Design the piece that carries a robot's drive wheel on its axle. Measure outward from the outer face of the axle's outboard bearing.

- The axle is 12 mm across and ends at 22.5, with an M5 thread in its end. Its 4 mm key runs from 7 to 21 and reaches 7.5 from the axis.
- The piece must also clamp the bearing's inner ring, which is 20.4 mm across.
- A 20 x 35 x 7 shaft seal sits from 2 to 9 in a fixed sleeve that ends at 9.5. It keeps grease in and needs a running surface.
- The wheel's web is 5 thick, its inner face at 19. It has a 20 mm bore and three 6.6 mm holes on a 40 mm circle, at 60, 180 and 300 degrees from the key.
- Torque: 2.5 N m, with peaks of 7. Wheel load: 108 N, three times that in a jolt.
- Ten a year.

One turned piece does three jobs: it clamps the bearing, gives the seal its track and centres the wheel. The seal decides the material. Its lip needs a hard, smooth surface, so I take steel C45 and harden and grind the 20 mm track.

The track runs from the bearing to 11 mm. There a flange of 54 mm diameter begins, 1.5 mm clear of the fixed sleeve. It is 8 mm thick and tapped M6 in three places for the wheel. A pilot of 19.98 mm, 4 mm long, centres the web.

The keyway is broached right through. At 7 N m the key pushes with 7,000/6 = 1,170 N on about 15 mm² of hub, or 78 MPa, which C45 bears easily. At the keyway's corners 1.9 mm of wall remains under the seal's track.

The hub is 23 mm long and the axle stops at 22.5, so a washer and screw in the axle's end press on the hub and, through it, on the bearing.

The model, in build123d:

```python
"""Wheel hub, about z, which runs outward; the bearing's outer face lies on z = 125."""

import math
from build123d import *

LEAD_IN = 0.5
TYRE_OUT = 149
RIM_WEB = 5
HUB_SEAL = (20, 35, 7)
AXLE_END_D = 12
KEY_W = 4
KEY_TOP = 7.8
HUB_IN, HUB_FLANGE_AT, HUB_D, HUB_PILOT_D, HUB_OUT, WHEEL_PCD = 125, 136, 54, 20, 148, 40
HUB_FACE = TYRE_OUT - RIM_WEB
SLIP = 0.02
AHEAD = (Align.MIN, Align.CENTER, Align.MIN)


def circle_of(pcd, count, start=0):
    return [(pcd / 2 * math.cos(a), pcd / 2 * math.sin(a)) for a in (math.radians(start + 360 * k / count) for k in range(count))]


def section(points):
    """Half the section of a turned piece, from (diameter, z) or (diameter, z, chamfer)."""
    with BuildSketch(Plane.XZ, mode=Mode.PRIVATE) as half:
        Polygon(*[(d / 2, z) for d, z in chamfered(points)], align=None)
    return half.sketch


def chamfered(points):
    out = []
    for before, (d, z, *size), after in zip(points[-1:] + points[:-1], points, points[1:] + points[:1]):
        for other in (before, after) if size else ():
            length = math.hypot((other[0] - d) / 2, other[1] - z)
            out.append((d + (other[0] - d) * size[0] / length, z + (other[1] - z) * size[0] / length))
        out += [] if size else [(d, z)]
    return out


WHEEL_BOLTS = circle_of(WHEEL_PCD, 3, 60)
HUB_SECTION = [(AXLE_END_D, HUB_IN, LEAD_IN), (HUB_SEAL[0], HUB_IN, 1), (HUB_SEAL[0], HUB_FLANGE_AT), (HUB_D, HUB_FLANGE_AT, LEAD_IN), (HUB_D, HUB_FACE, LEAD_IN),
               (HUB_PILOT_D - SLIP, HUB_FACE), (HUB_PILOT_D - SLIP, HUB_OUT, LEAD_IN), (AXLE_END_D, HUB_OUT)]

with BuildPart() as hub:
    revolve(section(HUB_SECTION), Axis.Z)
    Box(KEY_TOP, KEY_W, HUB_OUT, align=AHEAD, mode=Mode.SUBTRACT)
    with Locations(*[(x, y, HUB_FACE) for x, y in WHEEL_BOLTS]):
        Hole(3, HUB_FACE - HUB_FLANGE_AT)

result = hub.part
```
